A hollow reducer turns a robot's forearm, and this gear drives its input. Distances run rearward from the input's end face, which has a 46 mm pilot bore and six M5 threads on a 58 circle. The driving pinion has module 2 and 32 teeth, 92 mm off the axis, and meshes from 16 to 30. It gives 9.55 N m at peak; the gear must turn 32/60 as fast, up to 2,375 rpm, both ways. A 32 mm shaft passes through the middle at another speed. Its ball bearing, 30 x 42 x 7, sits from 17 to 24 inside the gear and must be free to slide 1.5 mm forward as the arm warms. Behind the bearing a 40 mm hub turns with that shaft, from 25 to 33, and behind the hub a gear 124 mm across; both slide with the bearing. All run in grease. 800 a year.

The ratio and the 92 mm centre distance fix 60 teeth of module 2. At peak the tooth force is 9.55 / 0.032 = 298 N. On a 14 mm face that is only about 25 MPa in bending, so wear decides. The gear is 16MnCr5, turned, hobbed, case-hardened and ground.

A 68 mm hub reaches forward to the reducer's input, and a 3 mm spigot of 45.97 centres it in the 46 bore. Six M5 screws from the rear carry the torque, so there is no key. Their heads sink 5.5 mm into the gear, clear of what turns behind it.

From the rear, a 42 mm recess 14.5 deep takes the bearing's outer ring and leaves the 1.5 mm to slide. The 40 mm hub turns in its mouth with 1 mm a side. Further in, the bore is 38, which clears the 32 mm shaft by 3 mm and leaves a shoulder in front of the bearing.

The part in FreeCAD (millimetres):

```python
"""Roll gear. z = 0 is its rear face and +z looks forward; the input's end face lies at z = 30."""

import math
import FreeCAD as App
import Part
from FreeCAD import Vector

SLIP = 0.03  # clearance of a pilot or a keyed seat, off the shaft
LEAD = 0.6  # lead-in of bores and spigots
BACKLASH = 0.1  # taken off each gear's teeth
M5_CLEAR = 5.5  # clearance hole
M5_SINK = 10  # counterbore


def polar(radius, angle):
    return Vector(radius * math.cos(math.radians(angle)), radius * math.sin(math.radians(angle)), 0)


def ring(circle, count, start=0):
    """Places evenly spaced on a bolt circle."""
    return [polar(circle / 2, start + 360 * k / count) for k in range(count)]


ROLL_RV_BACK = 40
ROLL_INPUT = 68
ROLL_INPUT_BORE = 46
ROLL_INPUT_CIRCLE = 58
ROLL_INPUT_OUT = 8
ROLL_SEAT = 247
DRIVE_MODULE = 2
DRIVE_GEAR = 60
DRIVE_FACE = 14
DRIVE_BORE = 38
ROLL_GEAR_X = 169
TUBE_BEARING = (30, 42, 7)
TUBE_BEARING_X = ROLL_GEAR_X + 6
TUBE_FLOAT = 1.5  # as the arm warms, the bearing may slide so far forward in the gear

ROLL_SINK = 5.5
ROLL_HOLES = ring(ROLL_INPUT_CIRCLE, 6, 30)
ROLL_HUB_END = ROLL_SEAT - ROLL_RV_BACK - ROLL_INPUT_OUT - ROLL_GEAR_X
DRIVE_TIPS = DRIVE_MODULE * (DRIVE_GEAR + 2)


def gear_profile():
    """The (radius, level) of the stepped wheel, with a recess for the tube's bearing in its rear."""
    tip, hub, spigot = DRIVE_TIPS / 2, ROLL_INPUT / 2, (ROLL_INPUT_BORE - SLIP) / 2
    bore, recess = DRIVE_BORE / 2, TUBE_BEARING[1] / 2
    depth = TUBE_BEARING_X + TUBE_BEARING[2] + TUBE_FLOAT - ROLL_GEAR_X
    end = ROLL_HUB_END + 3
    return [(tip - LEAD, 0), (tip, LEAD), (tip, DRIVE_FACE), (hub, DRIVE_FACE), (hub, ROLL_HUB_END),
            (spigot, ROLL_HUB_END), (spigot, end - LEAD), (spigot - LEAD, end),
            (bore + LEAD, end), (bore, end - LEAD), (bore, depth),
            (recess, depth), (recess, LEAD), (recess + LEAD, 0)]


def flank(module, teeth):
    """Radius and half angle of a 20 degree involute tooth, from where the involute begins to the tip."""
    def involute(angle):
        return math.tan(angle) - angle

    pitch, pressure = module * teeth / 2, math.radians(20)
    base = pitch * math.cos(pressure)
    low = max(base, pitch - 1.25 * module)
    radii = [low + (pitch + module - low) * (k / 4) ** 1.3 for k in range(5)]
    return [(r, math.degrees((math.pi * module / 2 - BACKLASH) / 2 / pitch + involute(pressure) - involute(math.acos(base / r)))) for r in radii]


half, root = 180 / DRIVE_GEAR, DRIVE_MODULE * (DRIVE_GEAR / 2 - 1.25)
side = [(r, half - angle) for r, angle in flank(DRIVE_MODULE, DRIVE_GEAR)]

# The gap between two teeth, about the x axis; its flanks begin at the root
flanks = []
for way in (1, -1):
    curve = Part.BSplineCurve()
    curve.interpolate([polar(r, way * angle) for r, angle in side])
    flanks.append(curve.toShape())
outside = Vector(side[-1][0] + DRIVE_MODULE, 0, 0)
gap = Part.Face(Part.Wire([
    flanks[0],
    Part.LineSegment(polar(*side[-1]), outside).toShape(),
    Part.LineSegment(outside, polar(side[-1][0], -side[-1][1])).toShape(),
    flanks[1],
    Part.Arc(polar(root, -side[0][1]), Vector(root, 0, 0), polar(root, side[0][1])).toShape(),
])).extrude(Vector(0, 0, DRIVE_FACE))
gaps = [gap.rotated(Vector(0, 0, 0), Vector(0, 0, 1), half + 360 * k / DRIVE_GEAR) for k in range(DRIVE_GEAR)]

# The wheel's seam lies in a gap, so that it splits no tooth
points = [polar(r, half) + Vector(0, 0, z) for r, z in gear_profile()]
wheel = Part.Face(Part.makePolygon(points + points[:1])).revolve(Vector(0, 0, 0), Vector(0, 0, 1), 360)
wheel = wheel.cut(gaps)

screws = []
for place in ROLL_HOLES:
    screws.append(Part.makeCylinder(M5_CLEAR / 2, ROLL_HUB_END, place))
    screws.append(Part.makeCylinder(M5_SINK / 2, ROLL_SINK, place))
wheel = wheel.cut(screws)

result = wheel
Part.show(result)
```
